- One of six identical lengths of iron that carry the magnets of a six-pole synchronous motor and close their flux.
- Shaft: 33.97 mm, with a single straight key, 5 mm wide, standing 2 mm above it along the whole core.
- Magnets: six shells per segment, each 50° of arc, 66 mm inside, 74 mm outside, 26 mm long. They are glued on and must sit at an exact 60° pitch.
- To stop cogging, the poles of each segment must be turned 3.33° from those of the last, 16.7° from first to sixth. All six are to be the same part.
- Torque: 81 Nm peak over the six, so 13.5 Nm each.
- Low inertia is wanted. Speed 2,000 rpm.
- 7,200 a year.

The flux in a synchronous rotor is steady, so the iron needn't be laminated. At 7,200 a year I press it from iron powder, sinter it and grind the bore to 34 mm.

The stepping comes from the keyways. There are six, spaced 63.33° instead of 60°. A segment put on by its next keyway lands one pole further round and 3.33° on, so one part fills all six places on a straight key. One pole further round also puts north where south was, so every second segment must take its magnets with north and south swapped; glued alike, three segments would nearly cancel the other three. On a 2 mm flank, 26 mm long, 13.5 Nm gives about 15 MPa.

The 66 mm outside carries six ribs, 1 mm high, which leave pockets of 50.3° and so place the magnets without a jig. Six slots, 13 × 6 mm, lower the inertia. They lie under the middle of each pole, where no flux crosses from one pole to the next, and keep nearly 4 mm from the keyways. Everything runs straight through the 26 mm length, so it presses in one stroke.

The part in OpenSCAD (millimetres):

```openscad
// Rotor core segment.

$fn = 192;

CORE_L = 156;
SLOTS = 18;
SLOT_PITCH = 360 / SLOTS;
POLES = 6;
MAGNET_RINGS = 6;
MAGNET_ARC = 50;
MAGNET_L = CORE_L / MAGNET_RINGS;
POLE_PITCH = 360 / POLES;
YOKE_D = 66;
YOKE_BORE = 34;
YOKE_HOLE = 6;
YOKE_HOLE_L = 13;
YOKE_HOLE_CIRCLE = 51;
// the ribs between the magnets: their height, and the degrees of play in a pocket
MAGNET_RIB = 1;
MAGNET_PLAY = 0.3;
YOKE_KEYWAYS = [for (k = [0 : MAGNET_RINGS - 1])
    (k + 0.5) * POLE_PITCH + (k - (MAGNET_RINGS - 1) / 2) * SLOT_PITCH / MAGNET_RINGS];
SLIP = 0.03;
KEY_WIDTH = 5;
KEY_HUB_DEPTH = 2.3;  // depth in the hub
KEY_EDGE = 0.2;
eps = 0.01;

function polar(r, angle) = [r * cos(angle), r * sin(angle)];

// A hub's keyway, from the axis to its reach.
module hub_keyway() {
    reach = YOKE_BORE / 2 + KEY_HUB_DEPTH;
    width = KEY_WIDTH + 2 * SLIP;
    offset(r = 2 * KEY_EDGE) offset(delta = -2 * KEY_EDGE)
        translate([0, -width / 2]) square([reach, width]);
}

module yoke_hole() {
    hull()
        for (side = [-1, 1])
            translate([0, side * (YOKE_HOLE_L - YOKE_HOLE) / 2]) circle(d = YOKE_HOLE);
}

// Ribs place the magnets. The holes lower the inertia; they lie under the poles' middles, where no flux crosses.
module yoke_section(bore) {
    edge = (MAGNET_ARC + MAGNET_PLAY) / 2;
    difference() {
        union() {
            difference() {
                circle(YOKE_D / 2 + MAGNET_RIB);
                for (k = [0 : POLES - 1])
                    rotate(k * POLE_PITCH)
                        polygon([[0, 0], polar(YOKE_D, -edge), polar(YOKE_D, edge)]);
            }
            circle(d = YOKE_D);
        }
        circle(d = bore);
        for (angle = YOKE_KEYWAYS)
            rotate(angle) hub_keyway();
        for (k = [0 : POLES - 1])
            rotate(k * POLE_PITCH) translate([YOKE_HOLE_CIRCLE / 2, 0]) yoke_hole();
    }
}

linear_extrude(MAGNET_L) yoke_section(YOKE_BORE);
```
